Between a bearing and its lock nut on a ball screw's journal, we need a spacer that a grease seal can run on. Take the bearing's inner-ring face as zero and measure toward the nut.

The journal is 12 mm h6. Its M12 × 1 thread starts at 5 mm, after a run-out groove from 3.5 to 5 mm. The nut is 6 mm long and must not end beyond 11.5 mm. The inner ring is 17 mm outside. The seal is for a 16 mm shaft; its lip touches at about 1.9 mm and needs at least 1.5 mm of smooth surface on each side.

The nut clamps through this part with 4.2 kN. It turns with the screw at up to 600 rpm, in grease, with fine dust outside. Quantity: 20 a year.

The nut needs full thread, so the collar must reach 5 mm, and the nut's outer limit allows only 0.5 mm more. I make it 5 mm long, which bridges the run-out groove.

The seal sets the outside at 16 mm. A lip with dust under it would wear a groove in soft steel, so the collar is turned from C45, hardened, and ground outside. The end faces must be parallel, or the clamp would bend the journal.

The bore is 12.03 mm, which slides over the h6 journal by hand. Chamfers of 0.3 mm protect the lip during assembly and still leave 1.6 mm of ground surface on its narrower side.

The end faces carry the clamp between diameters 12.63 and 15.4 mm, about 61 mm². The pressure is 4,200 / 61 = 69 MPa, which is low for this steel.

The part in build123d (millimetres):

```python
"""Long collar."""

from build123d import *

COLLAR_D, COLLAR_BORE, COLLAR_CHAMFER = 16, 12.03, 0.3
LONG_COLLAR_L = 5
d = COLLAR_D
bore = COLLAR_BORE
length = LONG_COLLAR_L
edge = COLLAR_CHAMFER

with BuildPart() as part:
    with BuildSketch():
        Circle(d / 2)
        Circle(bore / 2, mode=Mode.SUBTRACT)
    extrude(amount=length)
    chamfer(part.edges().filter_by(GeomType.CIRCLE), edge)

result = part.part
```
